Four of these go into every switch, 400,000 a year. Each carries 63 A from a wire terminal to a fixed contact, at no more than about 3.5 A/mm².

Measure x from the middle of the pole and z from the bed on which the inner end lies. A silver disc, 6 mm in diameter, is brazed on top at x=9.6. The terminal is a brass block, 9 mm long and 12 mm wide, centred at x=22.5 with its foot at z=7. An M4 screw comes up into it from below, with a spring washer 0.9 mm thick and a head 3.1 mm high; both must stay above the bed. The opposite strip mirrors this one about x=0, and the two should stay at least 10 mm apart. The bed is 9.7 mm wide. Contacts close with 11 N.

The current calls for copper of at least 18 mm². The strip is 9.5 x 2 mm, which is 19 mm²: 3.3 A/mm². It fits the 9.7 mm bed, which supports it under the contact.

The inner end starts at x=6.3. With its mirror image, that leaves 12.6 mm between supply and load.

Beyond the contact the strip is cranked up by 5 mm at 60°. The washer and screw head together take 4.0 mm, so they fit under the raised end with 1 mm to spare. The strip ends at x=27, flush with the terminal's outer face.

A 4.3 mm hole passes the M4 screw. The section is smaller there, but the terminal clamped on top shares the current.

A progressive die pierces, bends and cuts it off. The inside bend radius is 1.6 mm, 0.8 of the thickness, which soft copper takes without cracking.

CAD program (build123d, mm):

```python
"""Fixed strip. Cranked up from its contact to the terminal's foot; x runs from the middle of the pole.
z = 0 is the middle of the strip's thickness at its inner end, 1 mm above the bed."""

from math import radians, tan
from build123d import *

TERMINAL_X = 22.5
TERMINAL_L = 9
STRIP_T = 2
STRIP_W = 9.5
STRIP_BEND = 1.6
STRIP_X = 6.3
JOGGLE_X = 15.4
JOGGLE_H = 5
JOGGLE_ANGLE = 60
JOINT_HOLE = 4.3
STRIP_END = TERMINAL_X + TERMINAL_L / 2
JOGGLE_RUN = JOGGLE_H / 2 / tan(radians(JOGGLE_ANGLE))
STRIP_LINE = [(STRIP_X, 0), (JOGGLE_X - JOGGLE_RUN, 0), (JOGGLE_X + JOGGLE_RUN, JOGGLE_H), (STRIP_END, JOGGLE_H)]

with BuildPart() as strip:
    with BuildSketch(Plane.XZ):
        with BuildLine():
            FilletPolyline(*STRIP_LINE, radius=STRIP_BEND + STRIP_T / 2)
        trace(line_width=STRIP_T)
    extrude(amount=STRIP_W / 2, both=True)
    with Locations((TERMINAL_X, 0)):
        Hole(JOINT_HOLE / 2)

result = strip.part
```
